Datum: the arm's turning axis; x forward, y left, in mm.
- Carries a desktop robot arm, its circuit board and its cells; stands on a table on four screw-on rubber feet, 11 across and 3 high.
- Arm: four M3 posts at x −18.5 and 23.5, y ±21. It tips them with up to 0.16 N m, in any forward or sideways direction.
- Base servo: case 22.3 x 11.8, centred at (5.25, 0), its back 6.2 above the table.
- Circuit board: 60 x 48.5, rear right corner at (−98.5, −44), M2 screws at (−92.5, −40.8), (−41.8, −37.5), (−41.8, −9) and (−92.5, 1.3).
- Cell holder: flat underside 76 x 40, centred at (−66.5, 25), M3 screws 27.5 ahead of and behind its centre.
- Must also take two 3 mm bench screws with everything mounted.
- Footprint at most 155 x 100.
- Dry classrooms; 400 a year.

The plate has to hold everything in place and keep the arm from tipping, so the feet stand right at its corners. It is 138 x 90 mm, with corners of 5.5 mm radius concentric with the 11 mm feet, which stand 79 mm apart across the arm.

Standing free, that is not enough on the left. With 30 g in the gripper the whole kit weighs about 0.39 kg, and the cells bring the weight that steadies it about 4 mm left of the axis, 35 mm from the line of the left feet. It therefore tips at about 0.39 x 9.81 x 0.035 = 0.13 N m, and the arm at full reach brings 0.16 N m. Before the arm reaches fully out more than 45 degrees to the left, the plate must be screwed to the bench.

It is laser-cut from 3 mm MDF. On 3 mm feet its top lies 6 mm above the table, only 0.2 mm below the servo's case. A 38 x 26 mm oval hole under the case removes any chance of rubbing.

One rear foot falls under the cell holder. Its screw hole is countersunk, in a jig after cutting, so that the holder lies flat. The other holes are plain: 3.2 mm for M3 and 2.2 mm for M2.

For the bench screws there is a 9 x 4 mm slot that reaches out ahead of the circuit board, and a 3.2 mm hole behind it. Both can be reached with the board in place.

CAD program (build123d, mm):

```python
"""Base plate."""

from build123d import *

T = 3                                   # sheet
CLEAR = 3.2
SMALL_CLEAR = 2.2
SUNK_D = 5.6
SERVO_L, SERVO_W = 22.3, 11.8
SERVO_OFF = (SERVO_L - SERVO_W) / 2     # shaft from the middle of the case
FOOT_D, FOOT_X, FOOT_Y = 11, (-103, 24), 39.5
FEET = [(x, y) for x in FOOT_X for y in (-FOOT_Y, FOOT_Y)]
SUNK_FOOT = FEET[1]                     # this foot's screw lies flush under the cell holder
FIXING_SLOT_AT, FIXING_SLOT = (-38.3, -16), (9, 4)      # takes a 3 mm screw into the bench, ahead of the board
TIE_DOWN = (FOOT_X[0], -2)              # for the second such screw
DECK_X = 2.5
POST_PITCH = 42
POSTS = [(DECK_X + i * POST_PITCH / 2, j * POST_PITCH / 2) for i in (-1, 1) for j in (-1, 1)]


def plus(a, b):
    return a[0] + b[0], a[1] + b[1]


BOARD_AT = (-98.5, -44)
BOARD_SCREWS = [(6, 3.2), (56.7, 6.5), (56.7, 35), (6, 45.3)]
HOLDER_AT = (-66.5, 25)
HOLDER_SCREWS = (-27.5, 27.5)


def holes(d, *points):
    with Locations(*points):
        Circle(d / 2, mode=Mode.SUBTRACT)


with BuildPart() as part:
    with BuildSketch():
        with Locations((sum(FOOT_X) / 2, 0)):
            RectangleRounded(FOOT_X[1] - FOOT_X[0] + FOOT_D, 2 * FOOT_Y + FOOT_D, FOOT_D / 2)
        with Locations((SERVO_OFF, 0)):
            SlotOverall(38, 26, mode=Mode.SUBTRACT)
        with Locations(FIXING_SLOT_AT):
            RectangleRounded(*FIXING_SLOT, 1, mode=Mode.SUBTRACT)
        holes(CLEAR, *FEET, *POSTS, TIE_DOWN, *[plus(HOLDER_AT, (x, 0)) for x in HOLDER_SCREWS])
        holes(SMALL_CLEAR, *[plus(BOARD_AT, p) for p in BOARD_SCREWS])
    extrude(amount=T)
    with Locations((*SUNK_FOOT, T)):
        CounterSinkHole(CLEAR / 2, SUNK_D / 2, counter_sink_angle=90)

result = part.part
```
